The last part of a painting robot's arm is its tool flange. Its front, our datum, follows ISO 9409-1-50-4-M6: four M6 on a 50 mm circle, a 6 mm dowel hole on the same circle, a 31.5 mm recess free for 6 mm, and a 63 mm rim.

Behind it, the reducer's output is a disc of 46 mm with its face 14 mm back and six M4 threads on a 22 mm circle. A fixed cap surrounds the joint; its front is 7 mm back and has a 60.5 mm opening.

The flange carries 14 kg. It sees up to 34 N m about its axis and 90 N m across it. Paint mist and solvent reach it, and people wipe it clean every shift. Tools change often. 200 a year.

Solvent, wiping and frequent tool changes wear out paint and soft threads, so I turn the flange from 304 stainless and leave it bare.

The rim is 6.5 mm thick and stops half a millimetre in front of the cap. Behind it a neck of 59.5 mm enters the cap's opening with another half millimetre all round. Mist has to turn a corner through that gap.

At the back a recess of 46 mm, 1.5 mm deep, centres the flange on the output. The six M4 screws go in from the front. Their heads sit in counterbores below the floor of the 31.5 mm recess, so a tool's spigot can use its full 6 mm. With 6 kN in each screw and a friction of 0.1, they hold 6 × 6,000 × 0.1 × 0.011 = 40 N m, over the 34 asked; that needs class 12.9 screws.

The M6 threads are 10 mm deep, in 5 mm core holes of 13 mm. Threads of 15 mm would grip longer, but their core holes need 18 mm and the flange is only 15.5 mm thick. With the tool off, mist and solvent would run through them past the gap, and a screw that goes in more than 14 mm would strike the edge of the output. At 10 mm they end blind, and still grip over one and a half diameters. A tool's screws may go in 10 mm at most. A 12 mm hole through the middle and a small mark on the rim complete it.

The model, in FreeCAD:

```python
"""Tool flange."""

import math

import FreeCAD as App
import Part
from FreeCAD import Vector

WRIST = 110  # wrist centre to the flange face
PITCH = {3: 0.5, 4: 0.7, 5: 0.8, 6: 1, 8: 1.25, 10: 1.5, 12: 1.75, 16: 2}
CLEAR = {3: 3.4, 4: 4.5, 5: 5.5, 6: 6.6, 8: 9, 10: 11, 12: 13, 16: 17.5}
DRILL_POINT = 140
LEAD_IN = 0.5
OVERRUN = 1  # the tools start this far above the face


def drilled(way, level, points, d, depth):
    return "drill", way, level, points, d, depth, 0


def tapped(way, level, points, d, depth):
    return "tap", way, level, points, d, depth, PITCH[d]


def reamed(way, level, points, d, depth):
    return "ream", way, level, points, d, depth, 0


def sunk(way, level, points, d, depth):
    """A counterbore, spot face or round pocket."""
    return "sink", way, level, points, d, depth, 0


def marked(way, level, point):
    """A mastering mark. It lines up with one on the cap at the joint's zero, where the encoder is set"""
    return drilled(way, level, [point], 3, 3)


def ring(d, count):
    """Points on a pitch circle: so many, evenly spaced half a step off the first axis."""
    angles = [math.radians((k + 0.5) * 360 / count) for k in range(count)]
    return [(d / 2 * math.cos(a), d / 2 * math.sin(a)) for a in angles]


WAVE_OUT = (46, 96)
FLANGE_NECK = 59.5
FLANGE_SCREWS = ring(22, 6)
FLANGE_SEAT = -10.2
FLANGE_D, FLANGE_PCD, FLANGE_RECESS, FLANGE_DOWEL = 63, 50, (31.5, 6), [(0, 25)]  # ISO 9409-1-50-4-M6
FLANGE_MARK = marked("-Y", -FLANGE_D / 2, (0, -3.2))
FLANGE_CUTS = [
    sunk("+Z", -FLANGE_RECESS[1], FLANGE_SCREWS, 7.5, -FLANGE_RECESS[1] - FLANGE_SEAT),
    drilled("+Z", FLANGE_SEAT, FLANGE_SCREWS, CLEAR[4], 5),
    tapped("+Z", 0, ring(FLANGE_PCD, 4), 6, 10),
    reamed("+Z", 0, FLANGE_DOWEL, 6, 6.5),
]  # the threads end blind, to keep mist out


def facing(way):
    return Vector(*[(1 if way[0] == "+" else -1) * (axis == way[1]) for axis in "XYZ"])


def spot(way, level, point):
    """The point of a face square to an axis, from its two other coordinates."""
    k = "XYZ".index(way[1])
    return Vector(*point[:k], level, *point[k:])


def spots(way, level, points):
    turned = App.Rotation(Vector(0, 0, 1), facing(way))
    return [App.Placement(spot(way, level, p), turned) for p in points]


def steps(start, *lengths, inside=False, lead=LEAD_IN):
    """A turned contour of (diameter, z) from (diameter, end z) steps, with its outer edges chamfered."""
    sign, points, z0 = -1 if inside else 1, [], start
    for k, (d, z1) in enumerate(lengths):
        proud = [not 0 <= n < len(lengths) or sign * (d - lengths[n][0]) > 2 * lead + 0.5 for n in (k - 1, k + 1)]
        points += [(d - sign * 2 * lead, z0), (d, z0 + lead)] if proud[0] else [(d, z0)]
        points += [(d, z1 - lead), (d - sign * 2 * lead, z1)] if proud[1] else [(d, z1)]
        z0 = z1
    return points


def bores(start, *lengths):
    return steps(start, *lengths, inside=True)


def half_section(outside, inside=None):
    """Both contours rise in z."""
    contour = [*outside, *reversed(inside or [(0, outside[0][1]), (0, outside[-1][1])])]
    points = [Vector(d / 2, 0, z) for d, z in contour]
    points = [p for i, p in enumerate(points) if (p - points[i - 1]).Length > 1e-6]
    return Part.Face(Part.makePolygon(points + points[:1]))


def turn(outside, inside=None):
    return half_section(outside, inside).revolve(Vector(0, 0, 0), Vector(0, 0, 1), 360)


def pilot_hole(kind, d, depth, pitch):
    """Diameter and depth of the drill that goes first."""
    return {
        "drill": (d, depth),
        "tap": (round(d - pitch + 0.01, 1), depth + 3 * pitch),
        "ream": (d - (0.2 if d < 13 else 0.5), depth + 0.5),
    }[kind]


def machine(part, cuts):
    """Takes holes, threads, seats and counterbores out of the part."""
    for kind, way, level, points, d, depth, pitch in cuts:
        contour = [(d, -depth), (d, OVERRUN)]
        if kind != "sink":
            pilot_d, pilot_depth = pilot_hole(kind, d, depth, pitch)
            tip = -pilot_depth - pilot_d / 2 / math.tan(math.radians(DRILL_POINT / 2))
            contour = [(0, tip), (pilot_d, -pilot_depth), (pilot_d, -depth)] + contour
        tool = turn(contour)
        for place in spots(way, level, points):
            part = part.cut(tool.transformed(place.toMatrix()))
    return part


outside = steps(WAVE_OUT[1] - WRIST - 1.5, (FLANGE_NECK, -6.5), (FLANGE_D, 0))
inside = bores(
    WAVE_OUT[1] - WRIST - 1.5,
    (WAVE_OUT[0], WAVE_OUT[1] - WRIST),
    (12, -FLANGE_RECESS[1]),
    (FLANGE_RECESS[0], 0),
)
cuts = [*FLANGE_CUTS, FLANGE_MARK]

piece = turn(outside, inside)
piece = machine(piece, cuts)

result = piece.removeSplitter()
Part.show(result)
```
